- Function: close a chamber's end wall round a turning shaft, in front of a ball bearing, and keep the air in.
- Heights count outward from the end wall, which the ring must continue without a step, because a rubber lip sweeps across both.
- Body: 35 mm bore down to a step at 4.6 mm. Inside the step is a 28.6 mm opening.
- Bearing: its face lies at 5 mm and must not be touched.
- Shaft: 16 mm in diameter up to a height of 4 mm.
- Seals to house: O-ring 16 x 2 mm on the shaft, O-ring 32 x 1.5 mm towards the body.
- Fitted from the chamber's side, by hand press.
- Pressure: 1.0 MPa in use, 1.5 MPa at proof.
- 40,000 a year, two per product.

Air pushes the ring outward, so it sits on the body's step. The press fit has to hold it during assembly and whenever the air is off, against the O-ring squeezed behind it. At proof pressure the push is about 1.5 x π/4 x (35² - 16²) = 1.1 kN. The seat, from 28.6 to 30.8 mm, carries that at 11 MPa, which is little for 6061-T6.

The ring is turned from bar: seat, rim, throat and groove in one chucking, so they run true to each other. It is 4.6 mm thick, which puts its face level with the end wall and leaves 0.4 mm to the bearing. The rim is 35.05 mm, a press fit in 35 mm.

The throat is 16.2 mm. Its groove, 19.4 mm in diameter and 2.6 mm wide, squeezes the shaft's O-ring by 15 percent. A rebate in the back, 1.15 mm deep, squeezes the other by 23 percent. The lead-in chamfer is on the rim's back edge, away from the lip.

The model, in build123d:

```python
"""Gland ring. Closes the end wall over the bearing and holds the shaft's O-ring; the air presses it on its seat. z = 0 faces the chamber."""

from build123d import *

CHAMFER = 0.5
LEAD_IN = 0.3
REBATE_DEPTH = 1.15
THROAT_D = 16.2
GLAND_D = 19.4
GLAND_W = 2.6
GLAND_SEAT, GLAND_TIGHT, GLAND_T = 35, 0.05, 4.6
GLAND_REBATE = 30.8


def turned(points):
    """A solid of revolution about z through (diameter, z) points."""
    with BuildPart() as solid:
        with BuildSketch(Plane.XZ):
            Polygon(*[(d / 2, z) for d, z in points], align=None)
        revolve(axis=Axis.Z)
    return solid.part


def rims(part, d, z):
    """The circular edges of that diameter at that height."""
    return [e for e in part.edges().filter_by(GeomType.CIRCLE)
            if abs(2 * e.radius - d) < 1e-3 and abs(e.arc_center.Z - z) < 1e-3]


def gland_profile():
    """The gland ring's rim from its back: the O-ring's rebate and the lead-in, as (diameter, z)."""
    d, step = GLAND_SEAT + GLAND_TIGHT, GLAND_T - REBATE_DEPTH
    return [(GLAND_REBATE, GLAND_T), (GLAND_REBATE, step), (d - LEAD_IN, step), (d, step - CHAMFER), (d, 0)]


blank = turned([(THROAT_D, GLAND_T), *gland_profile(), (THROAT_D, 0)])
with BuildPart() as gland:
    add(blank)
    chamfer(rims(gland, THROAT_D, 0), LEAD_IN)
    with Locations((0, 0, GLAND_T / 2)):
        Cylinder(GLAND_D / 2, GLAND_W, mode=Mode.SUBTRACT)

result = gland.part
```
